The outer half of a telescopic drive shaft is a carbon tube, 20 mm outside and 17 inside. At its lower end it needs the fork of a universal joint that turns a robot's tool. The joint's cross is 18.6 mm wide and runs in needle cups, 10 mm in diameter and 6.5 long, pressed into this piece. The joint's other fork, which swings into this one's gap, is 32 mm across its ears, and they end in a 7 mm radius about the pins. Inside the tube slides a shaft. Its tip, up to 16.8 mm across, comes down to 21 mm from the cross's centre in normal work, and to 15 mm when the robot's stops are squeezed; nothing may be in its way. Up to 34 N m passes, in both directions, with the joint bent as far as 43°; at the robot's stops it bends 48°. Make 100 a year for dry, dusty halls.

What shapes this fork is the shaft tip that comes down inside it. I leave it open from end to end: a 17.5 mm bore runs through into the gap between the ears, whose floor is 17 mm from the cross's centre. The tip can then pass that floor without touching.

The tube is bonded into a socket 20.3 mm in diameter and 30 mm long. Over π x 20 x 30 = 1,885 mm² at 10 mm radius, 34 N m makes 1.8 MPa in the epoxy, which is little.

Aluminium would bond as well and weigh less, but the needle cups are thin and pressed 0.03 mm tight, and steel holds them better. So it is 42CrMo4, turned with its socket, then forked and nickel-plated. The barrel is 32 mm at the ears and tapers to a 24 mm neck, with 1.8 mm of wall round the tube, to save weight where little is needed. The ears are 19 mm apart and as thick as the cups are long.

The part in build123d (millimetres):

```python
"""Tube yoke. Steel, for the pressed cups. Open between its ears, where the shaft's tip comes when the telescope is shut."""

from build123d import *

SHAFT_TUBE = (20, 17)
BOND = 0.3  # epoxy gap on the diameter
LEAD = 0.5
YOKE_D, YOKE_GAP, YOKE_EAR, YOKE_FLOOR, YOKE_FILLET, GAP_FILLET = 32, 19, 14, 17, 4.5, 3  # a joint bends 53 degrees
CROSS_CUP = (6.02, 10, 6.5)
TUBE_YOKE_END, TUBE_YOKE_NECK, TUBE_YOKE_TAPER, TUBE_SOCKET = 55, 24, (20, 38), 30
TUBE_CLEAR = 17.5
DOWN = (Align.CENTER, Align.CENTER, Align.MAX)


def both(x, y):
    return [(-x, y), (x, y)]


def pocket(d, depth):
    Cylinder(d / 2, depth, align=DOWN, mode=Mode.SUBTRACT)


def lead_in(d, size=LEAD):
    Cone(d / 2, d / 2 + size, size, align=DOWN, mode=Mode.SUBTRACT)


def section(*points, plane=Plane.XZ):
    """Half a section, to be revolved."""
    with BuildSketch(plane) as half:
        Polygon(*points, align=None)
    return half.sketch


def corners(sketch, *points):
    """The corners of a sketch that lie nearest to these points."""
    return [sketch.vertices().sort_by_distance((*point, 0))[0] for point in points]


def ear_outline():
    """A yoke seen along its pins."""
    with BuildSketch() as outline:
        Circle(YOKE_EAR / 2)
        Rectangle(YOKE_EAR, YOKE_FLOOR, align=(Align.CENTER, Align.MIN))
        with Locations((0, YOKE_FLOOR)):
            Rectangle(YOKE_D + 4, TUBE_YOKE_END, align=(Align.CENTER, Align.MIN))
        fillet(corners(outline, *both(YOKE_EAR / 2, YOKE_FLOOR)), YOKE_FILLET)
    return outline.sketch


def gap_outline():
    """The room between a yoke's ears."""
    with BuildSketch() as outline:
        with Locations((0, YOKE_FLOOR)):
            RectangleRounded(YOKE_GAP, 40, GAP_FILLET, align=(Align.CENTER, Align.MAX))
    return outline.sketch


def fork():
    """Cuts two ears from a yoke's blank, with their bores along X."""
    extrude(Plane.YZ * ear_outline(), YOKE_D, both=True, mode=Mode.INTERSECT)
    extrude(Plane.XZ * gap_outline(), YOKE_D, both=True, mode=Mode.SUBTRACT)
    with Locations(Rot(0, 90, 0)):
        Hole(CROSS_CUP[1] / 2)


def yoke_blank(hub, taper, end, bore, floor):
    """Turned: the barrel that the ears are cut from, and a hub with its socket."""
    tip = -YOKE_EAR / 2 - LEAD
    with BuildPart() as blank:
        revolve(section((0, tip), (YOKE_D / 2, tip), (YOKE_D / 2, taper[0]), (hub / 2, taper[1]), (hub / 2, end), (0, end)), Axis.Z)
        with Locations((0, 0, end)):
            pocket(bore, end - floor)
            lead_in(bore)
    return blank.part


def tube_yoke_blank():
    with BuildPart() as blank:
        add(yoke_blank(TUBE_YOKE_NECK, TUBE_YOKE_TAPER, TUBE_YOKE_END, SHAFT_TUBE[0] + BOND, TUBE_YOKE_END - TUBE_SOCKET))
        with Locations((0, 0, TUBE_YOKE_END)):
            pocket(TUBE_CLEAR, TUBE_YOKE_END - YOKE_FLOOR + GAP_FILLET)
    return blank.part


with BuildPart() as yoke:
    add(tube_yoke_blank())
    fork()

result = yoke.part
```
